We need a lid for the gear case of a toy's dart launcher, 100,000 a year. Datum: the cam's axis, with z = 0 at the joint between case and lid; the case lies below; mm.

The case's mouth has corners at (−19.9, −13.2), (18.7, −13.2), (18.7, 8), (5, 20.4), (−11.5, 20.4) and (−19.9, 10), with a rim 1.2 wide. Two 2.2 screws go down at (−14, −11.2) and (10.8, 12).

A motor lies half in the lid, along x from −6.5 to 18.5 at y = −3. It is 20.1 wide and 15.1 high, with a 6.1 boss on the −x end and then a worm, 7 across. From its other end stand a 6.1 boss, 1.5 long, and two solder tags, at y = −9.6 and 3.6, which need a way out. Worm thrust reaches about 6 N at stall.

Two 2 mm gear pins need their upper ends held: at (−13.5, 4.5), up to z = 6.5, and at (−3.14, 10.55), up to z = 1.6. The gear on the first ends at z = 1.5. The one on the second ends at z = −8 and must not climb. Forearm ribs leave 9.1 above the joint.

Only the motor, the worm, the first wheel and the tips of the pins rise above the joint, so the lid is a flat plate, 1.6 mm thick, with one hump over all but the second pin. The hump has 1.2 mm walls and reaches z = 8.85, inside the 9.1 allowed. ABS suits a lid that carries small loads, and injection moulding forms hump, posts and seats in one shot along z.

A cross wall in the hump, 1.1 mm thick, has half a seat for the motor's boss. With the far end of the hump it holds the motor against the worm's thrust. A window in that end, 16 mm wide and 3.2 mm high from the joint, lets out the motor's rear boss and tags; the motor bears on the wall above it.

Each pin gets a post with a 2.05 mm hole. One hangs from the hump's roof to z = 1.7, just over the worm wheel. The other reaches down into the case to z = −7.8 and keeps the second gear in its track with 0.2 mm of play. A boss on top of the plate closes its hole.

The hump's inside corners are rounded at the roof with 0.6 mm, half the wall, and the outside follows, so the wall stays even. The cross wall and the posts have sharp roots. Even 6 N at the cross wall's free edge, 7.65 mm from the roof, bends its root, 20 mm long and 1.3 mm thick, with only about 8 MPa, where ABS bears about 40.

The part in FreeCAD (millimetres):

```python
"""Launcher lid."""

import math
import FreeCAD as App
import Part
from FreeCAD import Vector

WALL, CASE_WALL = 1.6, 1.2
CASE_FILLET = 0.6
RIB_DRAFT = 0.75
PLAY = 0.1  # a side, where a piece is trapped
SMALL_CLEAR = 2.4
MODULE = 0.5
WORM_WHEEL_T = 18
GEAR_PIN = (2, 20)
PIN_SEAT = 2.05
WORM_D = 6
WORM_STAGE = (WORM_D + MODULE * WORM_WHEEL_T) / 2
MOTOR_FLATS = 15.1
MOTOR_LONG = 25
MOTOR_BOSS = (6.1, 1.6)
MOTOR_ROOM = MOTOR_FLATS / 2 + PLAY
GUN_MOTOR = (-6.5, -3)
GUN_PINS, GUN_PIN_Z = [(-13.5, GUN_MOTOR[1] + WORM_STAGE), (-3.14, 10.55)], (-13.5, -18.4)
GUN_PLAN = [(-19.9, -13.2, 6), (18.7, -13.2, 1), (18.7, 8, 3), (5, 20.4, 9), (-11.5, 20.4, 9), (-19.9, 10, 3)]
GUN_HUMP = [(-19.9, -6.9, 1), (-6.9, -6.9, 2), (-6.9, -13.2, 1), (18.7, -13.2, 1), (18.7, 7.2, 1), (-7, 7.2, 2), (-9, 10, 1), (-18.5, 10, 1), (-19.9, 8, 1)]
GUN_SCREWS = [(-14, -11.2), (10.8, 12)]
GUN_GEAR_Z = -8


def lean(length, draft):
    return abs(length) * math.tan(math.radians(draft))


def outline(points, z=0, inset=0):
    """A closed wire through counterclockwise corners (x, y, radius), moved in by inset."""
    spots = [Vector(p[0], p[1], z) for p in points]
    corners = []
    for k, p in enumerate(points):
        a = (spots[k] - spots[k - 1]).normalize()
        b = (spots[(k + 1) % len(spots)] - spots[k]).normalize()
        spot = spots[k] + Vector(0, 0, 1).cross(a + b) * (inset / (1 + a.dot(b)))
        if p[2]:
            r = max(p[2] - inset * math.copysign(1, a.cross(b).z), 0.1)
            reach = r * math.tan(a.getAngle(b) / 2)
            middle = spot + (b - a).normalize() * (math.hypot(r, reach) - r)
            corners.append((spot - a * reach, middle, spot + b * reach))
        else:
            corners.append((spot,))
    edges = []
    for here, after in zip(corners, corners[1:] + corners[:1]):
        if len(here) == 3:
            edges.append(Part.Arc(*here).toShape())
        edges.append(Part.makeLine(here[-1], after[0]))
    return Part.Wire(edges)


def prism(points, z0, z1, draft, inset=0):
    """An outline drawn from z0 to z1. It narrows on the way by its draft, or widens if that is negative."""
    return Part.makeLoft([outline(points, z0, inset), outline(points, z1, inset + lean(z1 - z0, draft))], True, True)


def slab(x0, x1, y0, y1, z0, z1, draft):
    return prism([(x0, y0, 0), (x1, y0, 0), (x1, y1, 0), (x0, y1, 0)], z0, z1, draft)


def tub(points, z0, z1, inset=0):
    """A room of a gear case, rounded at its floor z1; a negative inset gives its outside, with that much more radius."""
    solid = prism(points, z0, z1, RIB_DRAFT, inset)
    floor = max(solid.Faces, key=lambda f: f.CenterOfMass.z)
    return solid.makeFillet(CASE_FILLET - inset, floor.Edges)


def rod(d, z0, z1, at=(0, 0), draft=RIB_DRAFT):
    """A round boss or pin, d across at z0."""
    start, way = Vector(at[0], at[1], z0), Vector(0, 0, z1 - z0)
    if draft:
        solid = Part.makeCone(d / 2, d / 2 - lean(z1 - z0, draft), abs(z1 - z0), start, way)
    else:
        solid = Part.makeCylinder(d / 2, abs(z1 - z0), start, way)
    # an upright boss has its seam towards -y, where it can sink into the hump
    solid.rotate(start, Vector(0, 0, 1), -90)
    return solid


FAR = 60  # beyond any shell

(x, y), top = GUN_MOTOR, MOTOR_ROOM + 0.5

# plate and hump, with a fillet where they meet
lid = Part.makeBox(2 * FAR, 2 * FAR, WALL, Vector(-FAR, -FAR, 0))
lid = lid.fuse(tub(GUN_HUMP, 0.5, MOTOR_ROOM + CASE_WALL, 0.05 - CASE_WALL)).removeSplitter()
foot = [e for e in lid.Edges if all(abs(v.Z - WALL) < 1e-4 and abs(v.X) < FAR / 2 for v in e.Vertexes)]
lid = lid.makeFillet(CASE_FILLET, foot)
lid = lid.common(prism(GUN_PLAN, 0, top + CASE_WALL, RIB_DRAFT, -CASE_WALL))

# the room inside, with a rib at the motor's face
rib = slab(x - CASE_WALL, x - PLAY, y - 10.5, y + 10.6, 0, top, -RIB_DRAFT)
lid = lid.cut(tub(GUN_HUMP, -0.5, MOTOR_ROOM).cut(rib)).removeSplitter()

# pin bosses
lid = lid.fuse([
    rod(4.2, 1.7, top, GUN_PINS[0], -RIB_DRAFT),
    rod(4.4, 1, GUN_GEAR_Z + 0.2, GUN_PINS[1]),
    rod(5.4, 1, 3, GUN_PINS[1]),
]).removeSplitter()

# motor seats: its boss, and a window that opens from the seam
holes = [
    Part.makeCylinder((MOTOR_BOSS[0] + PLAY) / 2, 4, Vector(x + 1, y, 0), Vector(-1, 0, 0)),
    slab(x + MOTOR_LONG - 1, x + MOTOR_LONG + 3, y - 8, y + 8, -0.5, 3.2, RIB_DRAFT),
]
holes += [rod(PIN_SEAT, -10, z + GEAR_PIN[1] + PLAY, at, 0) for at, z in zip(GUN_PINS, GUN_PIN_Z)]
holes += [rod(SMALL_CLEAR, -1, 3, at, 0) for at in GUN_SCREWS]
lid = lid.cut(holes).removeSplitter()

result = lid
Part.show(result)
```
